- Covers the outlet box and wiring where a lantern hangs from the ceiling. It carries no weight.
- Datum: the ceiling, measured downwards on the lantern's axis.
- Hide a rough ceiling hole up to 110 mm across, and a flat bracket 106 × 25 mm.
- Leave room for three wire connectors, which reach 48 mm from the axis and 12.5 mm down.
- A threaded collar, 24 mm across, comes down through the middle from 15.5 to 39 mm. A ring on it, 32 mm across and 7.5 mm high, pushes the cover up and needs a flat seat.
- The cover must slip over a chain up to 20 mm wide, and be earthed through the ring.
- Seen from below, in damp air. 3,000 a year, in a shop without a deep-drawing press.

A round cover suits spinning, which needs only a chuck and no drawing press. I use 3003-H14 aluminium, soft enough to spin, 1.2 mm thick. It is coated black, with the ring's seat masked for earth.

At 127 mm across it is 124.6 mm inside, which hides the 110 mm hole and the bracket. The rim is 15 mm high. Inside it the shell lies about 13.8 mm below the ceiling at the rim and deeper towards the middle, clear of the connectors at 12.5.

A domed centre, 68 mm across and 14.5 mm high, and a slightly sloping shoulder around it take the depth to 32 mm. The ring then sits at the lower end of the collar's thread, with 7 of its 7.5 mm engaged, and the rest of the collar is hidden inside. The dome ends in a flat for the ring, around a 25.4 mm hole that clears the collar and the chain.

Corners have inside radii of at least two thicknesses, so the metal flows over the chuck without thinning sharply.

The model, in FreeCAD:

```python
"""Canopy, as it hangs: z points up from the underside of the flat for the ring, and the ceiling is at z = 32."""

import math

import FreeCAD as App
import Part
from FreeCAD import Vector

SPUN_T = 1.2
CANOPY_D, CANOPY_H, CANOPY_RIM, DOME_D, DOME_H, DOME_FLAT, DOME_R = 127, 32, 15, 68, 14.5, 34, 30  # covers a 4 inch outlet box
CANOPY_HOLE = 25.4


def outward(along):
    """The unit normal that points out of the canopy, for a line that runs away from the axis."""
    return Vector(along.z, 0, -along.x).normalize()


def canopy_arcs():
    """The arcs in the outline of the space inside the canopy, from the axis out: centre, radius, first and last normal.

    The radius is negative where the outline is hollow.
    """
    flat = Vector(DOME_FLAT / 2 - SPUN_T, 0, SPUN_T)
    dome = Vector(DOME_D / 2 - SPUN_T, 0, DOME_H + SPUN_T)
    rim = Vector(CANOPY_D / 2 - SPUN_T, 0, CANOPY_H - CANOPY_RIM + SPUN_T)

    chord = dome - flat
    centre = (flat + dome) * 0.5 - outward(chord) * math.sqrt(DOME_R**2 - (chord.Length / 2) ** 2)

    def beside_dome(corner, along, radius):
        """The centre of the fillet between the dome and a straight line through the corner."""
        start = corner - outward(along) * radius
        to_centre = centre - start
        height = to_centre.dot(outward(along))
        return start + along * (to_centre.dot(along) + math.sqrt((DOME_R - radius) ** 2 - height**2))

    level = Vector(1, 0, 0)
    slope = (rim - dome).normalize()
    flat_r, dome_r, rim_r = 2 * SPUN_T, -4 * SPUN_T, 2 * SPUN_T

    flat_c = beside_dome(flat, level, flat_r)
    dome_c = beside_dome(dome, slope, dome_r)
    rim_c = rim - outward(slope) * rim_r
    rim_c = rim_c + slope * ((rim.x - rim_r - rim_c.x) / slope.x)

    dome_start = (centre - flat_c).normalize() * -1
    dome_end = (dome_c - centre).normalize()
    # the flat's fillet lies inside the dome's arc, so its centre is on the same normal
    dome_start = (flat_c - centre).normalize()
    return [
        (flat_c, flat_r, outward(level), dome_start),
        (centre, DOME_R, dome_start, dome_end),
        (dome_c, dome_r, dome_end, outward(slope)),
        (rim_c, rim_r, outward(slope), level),
    ]


def canopy_line(gap):
    """The outline from the centre hole to the open rim, at a gap outside the space in the canopy."""
    edges = []
    last = Vector(CANOPY_HOLE / 2, 0, SPUN_T - gap)
    for centre, radius, first_normal, last_normal in canopy_arcs():
        r = radius + gap
        start = centre + first_normal * r
        middle = centre + (first_normal + last_normal).normalize() * r
        end = centre + last_normal * r
        if start.distanceToPoint(last) > 1e-6:
            edges.append(Part.LineSegment(last, start).toShape())
        edges.append(Part.Arc(start, middle, end).toShape())
        last = end
    edges.append(Part.LineSegment(last, Vector(last.x, 0, CANOPY_H)).toShape())
    return edges


t = SPUN_T
inner_x = CANOPY_D / 2 - t

# the sheet lies outside the line, between the centre hole and the open rim
edges = canopy_line(0) + canopy_line(t)
edges.append(Part.LineSegment(Vector(CANOPY_HOLE / 2, 0, 0), Vector(CANOPY_HOLE / 2, 0, t)).toShape())
edges.append(Part.LineSegment(Vector(inner_x, 0, CANOPY_H), Vector(inner_x + t, 0, CANOPY_H)).toShape())
section = Part.Face(Part.Wire(Part.sortEdges(edges)[0]))

result = section.revolve(Vector(0, 0, 0), Vector(0, 0, 1), 360)
Part.show(result)
```
